The outer half of a toy robot's hollow left arm, 100,000 a year, closes on an inner half at x = 0, with screws coming from that side at y, z = 2, -31 and 4, -60 (shoulder axis as origin, y to the rear). Between them the halves hold a fist by its flange, 2 mm thick at x = 0 and 1.5 mm at x = 14, which lies 36 to 38 mm down a wrist axis that starts at 4, -48.5 and leans 29 degrees forward; a child may pull the fist with 67 N. A blue button, 9.3 mm across with an 11.6 x 1 mm flange, shows at -14.5, -85 and goes in from inside, a forearm trim has a 17.9 mm hole round the button and two 2.4 mm studs 14.5 mm from the button's centre, on a line parallel to the wrist axis, and the arm's top sits in a cap with 23 mm of room round the shoulder axis at x = 7 and 18 mm at x = 14.5.

I mould this half in ABS with a 1.6 mm wall. It is widest at x = 0, so it leaves the mould straight outward.

Both screws get a 5.4 mm boss, whose 4.4 mm spigot enters the inner half by 1.2 mm. The spigots line up the seam and keep shear off the screws.

Two ribs across the wrist leave a groove for the fist's flange, so a pull goes into the shell without glue. With the ribs' draft the groove is 2.6 mm wide at x = 0 and 2.3 mm at x = 14. The flange thins faster than that, so the fist's play along the wrist is set at x = 0, and is about 0.6 mm. The strength of these ribs at 67 N is to be tested.

The button sits in a raised round bezel. Its hole is 9.45 mm, too small for the flange, so the button can't be pulled out from outside. To let it in from inside, both wrist ribs are interrupted there, the upper one for about 11.5 mm and the lower one for about 13 mm.

The trim's studs pass through 2.6 mm holes to flat seats on the inside, where their ends are staked.

The model, in build123d:

```python
"""Left arm outer."""

import math
from functools import cache
from build123d import *

LIMB_WALL = 1.6
DRAFT = 1.0
FINE = 0.65
SLOPE = math.tan(math.radians(DRAFT))


def blend(rows):
    """Returns the row at any share 0 to 1 of the way, on curves through the rows that never overshoot them."""
    steps = [math.hypot(b[0] - a[0], max(abs(v - u) for u, v in zip(a[1:], b[1:]))) for a, b in zip(rows, rows[1:])]
    rates = [[(v - u) / h for u, v in zip(a, b)] for a, b, h in zip(rows, rows[1:], steps)]
    slopes = [rates[0], *([(p + q) / 2 if p * q > 0 and 0.2 < p / q < 5 else 2 * p * q / (p + q) if p * q > 0 else 0 for p, q in zip(a, b)] for a, b in zip(rates, rates[1:])), rates[-1]]

    def row(share):
        s, k = share * sum(steps), 0
        while k < len(steps) - 1 and s > steps[k]:
            s, k = s - steps[k], k + 1
        t, h = s / steps[k], steps[k]
        return [(1 + 2 * t) * (1 - t) ** 2 * a + t * (1 - t) ** 2 * h * p + t * t * (3 - 2 * t) * b + t * t * (t - 1) * h * q for a, b, p, q in zip(rows[k], rows[k + 1], slopes[k], slopes[k + 1])]

    return row


@cache
def sculpt(rows, axes, full=2.0, grow=0.0, crest=None, count=13):
    """A smooth solid through rows (s, a0, a1, b0, b1) on axes (s, a, b); it is widest at b = 0, where its mould parts.
    full: 2 an ellipse, 4 nearly square, or one figure for each quarter; grow: an even offset; crest: the a at which b peaks."""
    row, round_count = blend(rows), 20
    along, across, pull = (Vector(v) for v in axes)

    def spot(share, turn):
        s, a0, a1, b0, b1 = row(share)
        c, d, middle = math.cos(turn), math.sin(turn), (a0 + a1) / 2 if crest is None else crest
        power = full[int(turn % math.tau / math.tau * 4) % 4] if isinstance(full, tuple) else full
        r = 1.0
        for _ in range(12):
            r /= (abs(r * c) ** power + abs(r * d) ** min(power, 2.4)) ** (1 / power)
        return along * s + across * (middle + r * c * (a1 - middle if c > 0 else middle - a0)) + pull * (r * d * (b1 if d > 0 else -b0))

    hand = math.copysign(1, along.cross(across).dot(pull) * (rows[-1][0] - rows[0][0]))
    sections = []
    for k in range(count):
        share, points = k / (count - 1), []
        for turn in ((i + 2.5) * math.tau / round_count for i in range(round_count)):
            out = (spot(share, turn + 0.05) - spot(share, turn - 0.05)).cross(spot(share + 0.02, turn) - spot(share - 0.02, turn))
            points.append(spot(share, turn) + out.normalized() * grow * hand)
        if k in (0, count - 1):
            level = sum(p.dot(along) for p in points) / round_count
            points = [p + along * (level - p.dot(along)) for p in points]
        sections.append(Wire([Edge.make_spline(points, periodic=True, parameters=list(range(round_count + 1)))]))
    return Solid.make_loft(sections)


def lay(axis, level, u, v):
    """The point (u, v) of an outline seen along axis: u, v are y, z along X; x, z along Y; x, y along Z."""
    return Vector({"X": (level, u, v), "Y": (u, level, v), "Z": (u, v, level)}[axis])


def shifted(points, by):
    """The corners of an outline moved outward by a distance."""
    count, out = len(points), []
    hand = math.copysign(1, sum(p[0] * q[1] - q[0] * p[1] for p, q in zip(points, [*points[1:], points[0]])))
    for k, p in enumerate(points):
        a, b = ((Vector(q[:2]) - Vector(o[:2])).normalized() for o, q in ((points[k - 1], p), (p, points[(k + 1) % count])))
        move = Vector(a.Y + b.Y, -a.X - b.X) * (hand * by / (1 + a.dot(b)))
        out.append((p[0] + move.X, p[1] + move.Y, *(max(r + by * hand * math.copysign(1, a.cross(b).Z), 0.15) for r in p[2:] if r)))
    return out


def rim(points, axis, level, smooth=False):
    """A closed wire through corners (u, v) or (u, v, radius); smooth: a spline through them."""
    spots = [lay(axis, level, *p[:2]) for p in points]
    if smooth:
        return Wire([Edge.make_spline(spots, periodic=True)])
    ends, edges = [], []
    for k, (p, here) in enumerate(zip(points, spots)):
        a, b = (spots[k - 1] - here).normalized(), (spots[(k + 1) % len(spots)] - here).normalized()
        half, r = math.radians(a.get_angle(b)) / 2, p[2] if len(p) > 2 else 0
        ends.append((here + a * r / math.tan(half), here + (a + b).normalized() * (r / math.sin(half) - r), here + b * r / math.tan(half)))
    for k, (start, middle, end) in enumerate(ends):
        edges.append(Edge.make_line(ends[k - 1][2], start))
        if (end - start).length > 1e-6:
            edges.append(Edge.make_three_point_arc(start, middle, end))
    return Wire(edges)


def prism(points, axis, root, tip, draft=DRAFT, smooth=False, true_at=None):
    """An outline drawn out along axis from root to tip, narrowing by its draft; it has its sizes at the tip, or at true_at."""
    if not draft:
        return Solid.extrude(Face(rim(points, axis, root, smooth)), lay(axis, tip - root, 0, 0))
    rate = math.copysign(1, tip - root) * math.tan(math.radians(draft))
    true_at = tip if true_at is None else true_at
    return Solid.make_loft([rim(shifted(points, (true_at - level) * rate), axis, level, smooth) for level in (root, tip)], ruled=True)


def oblong(u0, u1, v0, v1, r=0):
    return [(u0, v0, r), (u1, v0, r), (u1, v1, r), (u0, v1, r)]


def peg(axis, at, root, tip, d, draft=DRAFT):
    """A round boss or cored hole along axis at (u, v): d across at its tip, wider by its draft at the root."""
    start, way = lay(axis, root, *at), lay(axis, tip - root, 0, 0)
    if not draft:
        return Solid.make_cylinder(d / 2, way.length, Plane(start, z_dir=way))
    return Solid.make_cone(d / 2 + way.length * math.tan(math.radians(draft)), d / 2, way.length, Plane(start, z_dir=way))


def turned(points, axis="Z"):
    """A body of revolution from corners (radius, height) or (radius, height, corner radius); its seam lies at 45 degrees."""
    solid = Solid.revolve(Face(rim(points, "Y", 0)), 360, Axis.Z).rotate(Axis.Z, 45)
    return {"X": solid.rotate(Axis.Y, 90), "Y": solid.rotate(Axis.X, -90), "Z": solid}[axis]


def merged(first, *others):
    return Part(first.fuse(*others).solids())


def topped(solid, low, high):
    """The solid between two heights, with their faces drafted both ways from x = 0."""
    return solid & vee((low, high), "Z").rotate(Axis.Z, 90)


def half(axis, way):
    """All that lies on one side of the parting plane."""
    return prism(oblong(-400, 400, -400, 400), axis, 0, way * 200, 0)


def reach(solid, axis, at, way):
    """How far the solid extends along axis at (u, v), in that direction."""
    hits = solid.find_intersection_points(Axis(lay(axis, -300, *at), lay(axis, 1, 0, 0)))
    return way * max(way * point.dot(lay(axis, 1, 0, 0)) for point, _ in hits)


def polar(radius, angle, centre=(0, 0)):
    return centre[0] + radius * math.cos(math.radians(angle)), centre[1] + radius * math.sin(math.radians(angle))


def vee(rows, axis):
    """A solid between two levels (low, high) of axis, X or Z, that narrows by the draft on both sides of y = 0."""
    low, high = rows
    lean = 90 * SLOPE
    points = [(-90, low + lean), (0, low), (90, low + lean), (90, high - lean), (0, high), (-90, high - lean)]
    return prism(points, "X", -120, 120, 0) if axis == "Z" else prism([p[::-1] for p in points], "Z", -400, 400, 0)


PILOT = 2.0
BOSS = 5.4
WELL_BOSS = 8.4
SPIGOT_D = 4.4
SPIGOT_H = 1.2


def pilot(axis, at, mouth, floor, d=PILOT):
    """A cored hole for a tapping screw, d across 3 mm inside its mouth."""
    start = mouth - math.copysign(0.5, floor - mouth)
    return peg(axis, at, start, floor, d - 2 * (abs(floor - mouth) - 3) * math.tan(math.radians(FINE)), FINE)


def bosses(axis, sites, way, wells):
    """The screw bosses of the half shell on that side."""
    return [peg(axis, at, way * 70, -way, WELL_BOSS if wells else BOSS, FINE) for at in sites]


def spigots(axis, sites, way):
    return [peg(axis, at, way * 0.5, -way * SPIGOT_H, SPIGOT_D) for at in sites]


def pilots(axis, sites, way, room):
    """Pilot holes, cored down to the wall, but no deeper than 18 mm."""
    return [pilot(axis, at, -way * SPIGOT_H, way * min(abs(reach(room, axis, at, way)) - 1, 18)) for at in sites]


STUD_HOLE = 2.65
STUD_SEAT = 5.6


def seat_level(room, axis, at, way):
    """Where the flat seat for a staked head lies, just clear of the wall."""
    return way * (min(way * reach(room, axis, polar(STUD_SEAT / 2, a, at), way) for a in range(0, 360, 45)) - 0.2)


def stake_seats(room, axis, sites, way):
    return [peg(axis, at, way * 60, seat_level(room, axis, at, way), STUD_SEAT) for at in sites]


def stud_holes(form, axis, sites, way):
    return [peg(axis, at, reach(form(), axis, at, way) - way * 8, reach(form(), axis, at, way) + way * 3, STUD_HOLE - 0.05, 0) for at in sites]


SIDEWAYS = ((0, 0, 1), (0, 1, 0), (1, 0, 0))
PAD_X = 64
PAD_D = 24
ARM_X, ELBOW_AT, ELBOW_TILT, FOREARM_TILT = 83, (0, 4, -48.5), 20, 29
ELBOW = Pos(ELBOW_AT) * Rot(-ELBOW_TILT, 0, 0)
WRIST = Pos(ELBOW_AT) * Rot(-FOREARM_TILT, 0, 0)
UPPER_ROWS = ((2, -16.3, 16, -11.4, 18), (14, -23.5, 12, -13.5, 20.6), (29, -31.5, 3.6, -14.5, 22.6), (43, -36.5, -2, -14, 22.4), (53, -37, -8, -11.5, 18), (59, -33, -16, -7, 10))
FOREARM_ROWS = ((-76, -24, -10, -5, 12), (-70, -29, 0, -12, 18.5), (-59, -31, 8, -16, 21.6), (-44, -29.5, 13.5, -17.3, 22.4), (-29, -25.5, 16, -16.8, 21.6), (-14, -20.3, 16.4, -14.4, 19.8), (-2, -16, 15.6, -11.6, 17.6))
FIST_ROWS = ((-75, -11, 8, -9, 3), (-72.5, -15.5, 12, -12.5, 7), (-67, -18, 14.2, -14.6, 10), (-58, -18.6, 14.6, -15, 11.5), (-47, -17, 13.5, -14, 12.5), (-36, -15, 13, -12.6, 13))
FIST_FLANGE = (-38, -36)
CUFF_EDGE = [(-30, -48), (-12, -42.5, 15), (0, -41), (4, -45, 8), (9.5, -62, 30), (14.2, -76), (15, -95), (-30, -95)]  # seen from the front; outside it runs on as a guard
ARM_SCREWS = [(2, -31), (4, -60)]
BEZEL_AT = (-14.5, -85)
BEZEL_TOP = 25.4
TRIM_STUDS = [polar(way * 14.5, 90 - FOREARM_TILT, BEZEL_AT) for way in (1, -1)]
JEWEL_D = 9.3
JEWEL_GAP = 11


def forearm_form(grow=0.0):
    return ELBOW * sculpt(FOREARM_ROWS, SIDEWAYS, 2.4, grow)


def fist_form(grow=0.0):
    return sculpt(FIST_ROWS, SIDEWAYS, 3, grow)


def elbow_ring(z0, z1, grow, edge=0.0):
    ring = sculpt(tuple((z, -16, 15.8, -11.5, 17.8) for z in (z0, z1)), SIDEWAYS, 2.35, grow, None, 2)
    return ELBOW * (ring.fillet(edge, [e for e in ring.edges() if e.length > 20]) if edge else ring)


@cache
def arm_skin(grow=0.0):
    elbow = [elbow_ring(0.3, 3.3, 2, 1.3), elbow_ring(-3.3, -0.3, 2, 1.3), elbow_ring(-1, 1, 0.5)] if not grow else [elbow_ring(-5, 5, -2.4)]
    pad = peg("X", (0, 0), -3, PAD_X - ARM_X - grow, PAD_D + 2 * grow, 2).rotate(Axis.X, 40)
    return merged(ELBOW * topped(sculpt(UPPER_ROWS, SIDEWAYS, 2.3, grow), -20, UPPER_ROWS[-1][0] - 0.1 + grow), forearm_form(grow), *elbow, pad)


def wrist_ribs(way):
    """Two ribs that trap the fist's flange; in the outer half, the upper one ends square on each side of the button's way in."""
    low, high = FIST_FLANGE
    front, back = (WRIST * prism(oblong(-30, 30, a, b), "X", way * 30, -way, FINE, true_at=way * 24) for a, b in ((low - 1.7, low - 0.05), (high + 0.05, high + 1.7)))
    if way > 0:
        middle = (WRIST.inverse() * Pos(0, *BEZEL_AT)).position.Y
        back -= WRIST * prism(oblong(middle - JEWEL_GAP / 2, middle + JEWEL_GAP / 2, high - 1, high + 3), "X", -2, 31)
    return [front - WRIST * fist_form(0.12), back - WRIST * Pos(0, 0, 3) * fist_form(0.12)]


with BuildPart() as room:
    add(arm_skin(-LIMB_WALL))
    add([*bosses("X", ARM_SCREWS, 1, False), *wrist_ribs(1), *stake_seats(forearm_form(-LIMB_WALL), "X", TRIM_STUDS, 1)], mode=Mode.SUBTRACT)
    add(peg("X", BEZEL_AT, 10, BEZEL_TOP - 2.4, 13.2, 3))
with BuildPart() as shell:
    add(arm_skin())
    add(Pos(0, *BEZEL_AT) * turned([(0, 14), (9, 14), (8.4, BEZEL_TOP, 1.8), (0, BEZEL_TOP)], "X"))
    add(room.part, mode=Mode.SUBTRACT)
    add([half("X", -1), WRIST * prism(CUFF_EDGE, "Y", -40, 40, 0)], mode=Mode.SUBTRACT)
    add(spigots("X", ARM_SCREWS, 1))
    add([*pilots("X", ARM_SCREWS, 1, arm_skin(-LIMB_WALL)), *stud_holes(forearm_form, "X", TRIM_STUDS, 1), peg("X", BEZEL_AT, 20, 30, JEWEL_D + 0.15, 0)], mode=Mode.SUBTRACT)

result = shell.part
```
